- Hinge for a toy hand's fingers. It joins segment to segment, or the first segment to the palm. All positions use one shape: 1,200,000 a year.
- Datum: hinge axis; x along the finger, z toward its back.
- Segments, polypropylene: faces 1.9 from the axis on each side. Behind them is a slot 14.4 wide, 10.55 deep from the axis, with its roof about 1 above it and rails 0.65 below.
- Palm: two seats at z = -0.25 with pegs, 2 across and 1.1 high, at x = -7.5, y = ±4.7. Ribs of the hand back, 1.1 wide, clamp from above at y = ±4.7, from x = -8.8 to -6.
- Motion: 0 to 78 degrees, 20,000 times, bent with a few newtons.
- Load: 70 N straight pull; nothing may come off.

Twelve pins a toy would cost too much handling, so the hinge is a thin web in one polypropylene moulding. The web is 8 mm wide, 0.38 mm thick and 1.5 mm long. Bent 78 degrees, its skin strains about 0.38 x 1.36 / (2 x 1.5) = 17 %, which polypropylene survives if the web is flexed while warm. At 70 N it carries 70 / (8 x 0.38) = 23 MPa. Radii of 0.6 mm lead into the thick ends.

The ends are 1.2 mm thick and 14 mm wide, with chamfered corners to find the slot. Both have holes for the pegs, though only a link at the palm uses them, and at one end; that keeps the piece symmetrical, so it can't go in backwards.

Two ridges, 0.3 mm high, melt to weld each end under the slot's roof. One lies behind the clamping ribs and the other between them, so they don't touch at a knuckle.

The model, in build123d:

```python
"""Finger link. A living hinge: a thin web between two thick ends. Each end has two ridges to weld it in a segment, and holes for the palm's pegs."""

from build123d import *

PLAY = 0.2
GAP = 3.8
LINK_NECK, LINK_WIDTH = 8, 14
LINK_HALF, LINK_THICK, WEB, WEB_HALF, WEB_R = 10.5, 1.2, 0.38, 0.75, 0.6
RIDGE_X, RIDGE, RIDGE_HALF = 9.3, 0.3, 6.4  # the energy director across each end, drawn as moulded: it melts away in the weld
INNER_RIDGE_X, INNER_RIDGE_HALF = 6.3, 3.8  # a second one, which lies between the hand back's clamps at a knuckle
PEG_X, PEG_Y, PEG_D = 7.5, 4.7, 2  # a knuckle's link lies on two pegged seats of the palm, and the hand back clamps it there
LINK_BOTTOM = -0.25  # the flat underside of link and web
LINK_TOP = LINK_BOTTOM + LINK_THICK

with BuildPart() as link:
    with BuildSketch(Plane.XY.offset(LINK_BOTTOM)) as plan:
        Rectangle(2 * LINK_HALF, LINK_NECK)
        with GridLocations(LINK_HALF + GAP / 2, 0, 2, 1):
            Rectangle(LINK_HALF - GAP / 2, LINK_WIDTH)
        chamfer([v for v in plan.vertices() if abs(v.X) > LINK_HALF - 0.01 and abs(v.Y) > LINK_WIDTH / 2 - 0.01], 1)
        fillet([v for v in plan.vertices() if abs(v.X) < GAP and abs(v.Y) < LINK_NECK / 2 + 0.01], WEB_R)
        with GridLocations(2 * PEG_X, 2 * PEG_Y, 2, 2):
            Circle((PEG_D + PLAY / 2) / 2, mode=Mode.SUBTRACT)
    extrude(amount=LINK_THICK)
    with BuildSketch(Plane.XZ):
        with Locations((0, LINK_BOTTOM + WEB)):
            RectangleRounded(2 * (WEB_HALF + WEB_R), 2 * LINK_THICK, WEB_R, align=(Align.CENTER, Align.MIN))
    extrude(amount=LINK_WIDTH, both=True, mode=Mode.SUBTRACT)
    for x, half in ((RIDGE_X, RIDGE_HALF), (INNER_RIDGE_X, INNER_RIDGE_HALF)):
        with BuildSketch(Plane.XZ):
            with Locations((x, LINK_TOP), (-x, LINK_TOP)):
                Trapezoid(2 * RIDGE, RIDGE, 56, align=(Align.CENTER, Align.MIN))
        extrude(amount=half, both=True)

result = link.part
```
